- Clamps a hot vacuum chamber's door by hand, and stays on the door when it opens.
- Datum: the joint face between door and chamber; heights outward.
- Chamber: bronze M6 nut, its thread from 3 to 14 mm below the datum.
- Door: 12 mm thick, 8 mm hole, widened to a 13 mm pocket from 6 mm outward. A bronze thrust washer in the pocket, 7 mm bore, has its outer face at 9 mm. The lagging between door and shield has a 13 mm hole too.
- Heat shield on the door: from 24 to 25.5 mm, with a 7 mm hole.
- Plastic knob: 5 mm bore from 27.5 to 36.5 mm, with a 2 mm cross pin at 30.5 mm. Its surface may reach 70 °C; the door is at about 260 °C (estimate).
- When released, nothing may stand out of the door's inner face.
- Load: 1 N m by hand, which gives about 595 N of pull (nut factor 0.28).
- Air, no lubricant. 40 a year.

The screw must pull with 595 N, stay captive and keep the door's heat from the hand.

An 11 mm collar does the first two jobs. It presses on the thrust washer at 9 mm, and can't pass the shield's 7 mm hole. Its outer face is at 12 mm, so it can draw back 12 mm to the shield. The tip reaches 10 mm into the chamber's flange when clamped, and so ends 2 mm inside the door when fully drawn back.

A conical stainless spring round the stem draws it back and keeps it there. Without one the tip still stands 3 mm out of the door's inner face when the thread leaves the nut, and a push on the knob brings that to 10 mm. The spring's wide end bears on the shield and its narrow end on the knob, and it goes on before the knob is pinned. Its five coils of 0.7 mm wire, 9 to 19 mm in mean diameter, close flat inside one another, and so fit the 2 mm gap there when clamped. Free, it is 21.5 mm long. At 14 mm, the gap when drawn back, it still pushes with 7.5 mm × 0.14 N/mm, about 1 N, which is four times the weight of screw and knob.

Pull and twist meet in the 4.6 mm neck behind the thread. It sees 595 N / 16.6 mm² = 36 MPa of pull and at most 52 MPa of twist from 1 N m, which stainless steel carries easily.

From the collar out to the knob the stem is only 5 mm thick. It passes a little over half the heat that the 6.6 mm shank would, and stainless conducts about a third as well as plain steel.

I turn it from 303, which cuts freely; against the bronze nut and washer it doesn't seize when dry. A 2 mm cross hole takes the knob's pin.

The model, in build123d:

```python
"""Door screw. Captive between door and shield; a conical spring between shield and knob draws it back. 1 N m draws the door onto the flange; the slim stem lets under 2 W through to the knob."""

from build123d import *

X = Vector(1, 0, 0)
Y = Vector(0, 1, 0)
CUT = Mode.SUBTRACT
SHEET = 1.5
LID_THICK = 12
EAR_POCKET = (13, 6)
THRUST_WASHER = (7, 3)
DOOR_THREAD = 6
SCREW_TIP, SCREW_SHOULDER, SCREW_COLLAR, SCREW_TOP, SCREW_STEM = -10, LID_THICK - EAR_POCKET[1] + THRUST_WASHER[1], 3, 36, 5
KNOB_FOOT = 27.5
CROSS_PIN, CROSS_PIN_UP = 2, 3


def on(point, way, across=None):
    """A place whose z points along way."""
    across = across or (Y if abs(way.X) > 0.9 else X)
    return Plane(point, across - way * across.dot(way), way).location


def outline(*points):
    """A polygon; a third number rounds that corner."""
    with BuildSketch() as sketch:
        Polygon(*[p[:2] for p in points], align=None)
        for u, v, radius in (p for p in points if len(p) == 3):
            fillet(sketch.vertices().sort_by_distance((u, v, 0))[0], radius)
    return sketch.sketch


def turned(*profile, mode=Mode.ADD):
    """Revolves a profile of (diameter, z) about z."""
    revolve(Plane.XZ * outline(*[(d / 2, *rest) for d, *rest in profile]), Axis.Z, mode=mode)


def rod(points, way, d, length, mode=Mode.ADD):
    with Locations(*[on(p, way) for p in points]):
        Cylinder(d / 2, length, align=(Align.CENTER, Align.CENTER, Align.MIN), mode=mode)


def drill(points, way, d, depth=SHEET):
    rod(points, way, d, depth, CUT)


root, shank, stem, collar = DOOR_THREAD - 1.4, THRUST_WASHER[0] - 0.4, SCREW_STEM - 0.02, SCREW_SHOULDER + SCREW_COLLAR
with BuildPart() as screw:
    turned((0, SCREW_TIP), (root, SCREW_TIP), (DOOR_THREAD, SCREW_TIP + 0.7), (DOOR_THREAD, -1), (root, -1), (root, 1), (shank, 1),
           (shank, SCREW_SHOULDER), (11, SCREW_SHOULDER), (11, collar - 0.5), (10, collar), (stem, collar, 1), (stem, SCREW_TOP - 0.4),
           (stem - 0.8, SCREW_TOP), (0, SCREW_TOP))
    drill([(-SCREW_STEM, 0, KNOB_FOOT + CROSS_PIN_UP)], X, CROSS_PIN, 2 * SCREW_STEM)

result = screw.part
```
